- Locks a folding drone arm straight, by hand, with about 5 N m and wet gloves.
- Datum: the hinge's seat on the body, x outward.
- Fixed half: male square thread, 52 mm outside, 49.3 mm core, pitch 4, grooves 2.15 mm wide, ending at x 82. A slot 32.3 mm wide on the pin's side breaks every turn; the moving half's tongue lies in it and has no thread.
- Moving half butts there. It has a ring 49.4 mm across from x 82 to 90, then a shoulder down to a 45 mm sleeve that runs to x 148.
- The collar pulls the shoulder toward the thread. Unscrewed, it slides out along the arm and stays on it.
- Rotor thrust tries to open the joint with 59 N m about a pin 30 mm beside the axis, so about 2 kN of pull. It also bends the joint with 180 N m across the pin, shared with pin and butt face.
- Must not shake loose in flight.
- Sun, dust, spray.
- 12,000 pieces a year.

Glass-filled nylon won't seize on an aluminium thread, and it moulds with its grip. Twelve ribs run along the outside for gloved hands.

The thread engages over 15 mm, nearly four turns. The moulded bore's draft leaves the collar's crests about 50.1 mm across on average, and the tongue's slot takes 22% of each turn. That leaves about 120 mm² a turn, so 2 kN comes to roughly 4.4 MPa, which is still light for this nylon. Between thread and shoulder the wall is thinnest at the run-out groove, 2.6 mm, where the mean pull is under 5 MPa. If the collar alone took the 180 N m too, 5,950 mm³ there would see 30 MPa, which this nylon bears.

Moulding the thread would need a core that unscrews. I mould a plain bore and cut thread and grooves on the lathe instead. The thread has 0.4 mm of play on diameter, so grit doesn't jam it.

Behind the shoulder the collar reaches back over the sleeve to x 146. A groove there, 48.4 mm across, holds a 45 x 2 O-ring squeezed to 1.7 mm. Its drag on the sleeve resists loosening.

The part in build123d (millimetres):

```python
"""Lock collar."""

from functools import cache
from build123d import *

LOCK_D, LOCK_CORE, LOCK_PITCH, LOCK_GROOVE, LOCK_PLAY = 52, 49.3, 4, 2.15, 0.4  # a square thread, 52 x 4
LOCK_X, LOCK_TURNS, ROOT_GROOVE_X, LOCK_RELIEF = 67, 4, 62.6, (84.5, 87)
COLLAR_GROOVE_X, GROOVE_TURNS = ROOT_GROOVE_X + LOCK_GROOVE - 0.03, LOCK_TURNS + 1
RING_D = 49.4
RING_X = 90
SLEEVE_D = 45
DRAG_X = 98
DRAG_GROOVE = 48.4
DRAG_W = 2.8
COLLAR_D, COLLAR_END, COLLAR_PLAY = 58, 146, 0.25
COLLAR_SEAT = RING_X + 1 - 2 * COLLAR_PLAY / (RING_D - SLEEVE_D)
ALONG_X = Plane.YZ


def outline(points, plane=Plane.XY, corner=0):
    face = Face(Wire.make_polygon(points))
    face = face if face.normal_at().Z > 0 else Face(Wire.make_polygon(points[::-1]))
    return plane * (face.fillet_2d(corner, face.vertices()) if corner else face)


def slab(length, width, corner, at=(0, 0, 0), plane=Plane.XY):
    with BuildSketch(mode=Mode.PRIVATE) as sketch:
        RectangleRounded(length, width, corner)
    return plane * (Pos(*at) * sketch.face())


def turned(points, plane=Plane.XY, mode=Mode.ADD):
    revolve(plane * outline(points, Plane.XZ), Axis(plane.origin, plane.z_dir), mode=mode)


def lock_groove(inner, outer, start):
    """The square thread's groove between two diameters, turn by turn from x = start."""
    section = outline([(inner / 2, 0), (outer / 2, 0), (outer / 2, LOCK_GROOVE), (inner / 2, LOCK_GROOVE)], Plane.XZ)
    turn = Solid.sweep(section, Wire([Edge.make_helix(LOCK_PITCH, LOCK_PITCH, inner / 2)]), is_frenet=True)
    for k in range(GROOVE_TURNS):
        add(ALONG_X.offset(start + k * LOCK_PITCH) * turn, mode=Mode.SUBTRACT)


COLLAR_BORE, COLLAR_MAJOR = LOCK_CORE + LOCK_PLAY, LOCK_D + LOCK_PLAY
COLLAR_GROOVES = [(COLLAR_MAJOR + 0.2, LOCK_RELIEF), (DRAG_GROOVE, (DRAG_X - DRAG_W / 2, DRAG_X + DRAG_W / 2))]


@cache
def collar_moulding():
    bore, r = SLEEVE_D / 2 + COLLAR_PLAY, COLLAR_D / 2
    with BuildPart() as collar:
        rows = [(4.4, r - 3.4, RING_X), (3.2, r - 4.1, COLLAR_END - 7), (3, r - 6.2, COLLAR_END - 1)]
        rib = loft([slab(6, wide, 1, (out, 0, x), ALONG_X) for wide, out, x in rows], ruled=True, mode=Mode.PRIVATE)
        add([Rot(angle, 0, 0) * rib for angle in range(15, 360, 30)])
        turned([(0, LOCK_X), (r + 0.2, LOCK_X), (r - 0.2, RING_X + 3), (r - 2.7, RING_X + 6), (r - 3.4, COLLAR_END), (0, COLLAR_END)], ALONG_X)
        turned([(0, LOCK_X), (COLLAR_BORE / 2 + 1, LOCK_X), (COLLAR_BORE / 2 + 0.26, LOCK_X + 0.8), (COLLAR_BORE / 2, RING_X), (RING_D / 2, RING_X), (bore, COLLAR_SEAT),
                (bore + 0.55, COLLAR_END), (0, COLLAR_END)], ALONG_X, Mode.SUBTRACT)
    return collar.part


with BuildPart() as collar:
    add(collar_moulding())
    for d, (start, end) in COLLAR_GROOVES:
        turned([(0, start), (d / 2, start), (d / 2, end), (0, end)], ALONG_X, Mode.SUBTRACT)
    lock_groove(COLLAR_BORE - 2, COLLAR_MAJOR, COLLAR_GROOVE_X)

result = collar.part
```
